People on a machine's raised deck hold on to, and lean against, the top bar of a short guardrail panel. Design that bar. Its two posts are 45 mm square tubes with their centrelines 668 mm apart; their tops are cut at 45°, highest on the outer sides, 1206 mm above the floor. The bar's top must be level with those points, without open ends or edges that catch a sleeve. Take 1 kN at its middle, sideways or down. It is used indoors; the yearly need is 20.

The posts' sloping tops call for a mitred frame corner. The bar is the same 45 mm square tube, cut at 45° at both ends: 713 mm along the top, 623 mm along the underside. The mitres close all the tube ends, so no caps are needed, and a hand slides round the corner.

With a 3 mm wall the load bends it with 1000 × 0.668/4 = 167 Nm, or 27 MPa. That is far below what S235 bears, but the wall also gives the corner weld enough metal.

Each bar takes two mitre cuts on the saw and no drilling. It is welded to its posts and painted.

The part in FreeCAD (millimetres):

```python
"""Side handrail, drawn along z with its top toward +x; the origin is on one post's centreline, at half the tube's height."""

import math
import FreeCAD as App
import Part
from FreeCAD import Vector

POST = (45, 45, 3)
PANEL_W = {"front": 1513, "side": 713, "rear": 560}


def rounded_bar(w, h, radius, z, length):
    bar = Part.makeBox(w, h, length, Vector(-w / 2, -h / 2, z))
    corners = [e for e in bar.Edges if e.BoundBox.ZLength > length / 2]
    return bar.makeFillet(radius, corners)


def tube(w, h, wall, length, start=0, end=0):
    """Hollow section along z; start and end are mitres, which move the cut by their tangent times x."""
    reach = w * 2
    outer = rounded_bar(w, h, 2 * wall, -reach, length + 2 * reach)
    inner = rounded_bar(w - 2 * wall, h - 2 * wall, wall, -reach, length + 2 * reach)

    # side view between the two mitres, wider than the tube
    a = w * math.tan(math.radians(start))
    b = w * math.tan(math.radians(end))
    side = Part.makePolygon([
        Vector(-w, -h, -a),
        Vector(w, -h, a),
        Vector(w, -h, length + b),
        Vector(-w, -h, length - b),
        Vector(-w, -h, -a),
    ])
    between = Part.Face(side).extrude(Vector(0, 2 * h, 0))
    return outer.cut(inner).common(between)


size = POST
length = PANEL_W["side"] - POST[0]
start = -45
end = 45

result = tube(*size, length, start, end)
Part.show(result)
```
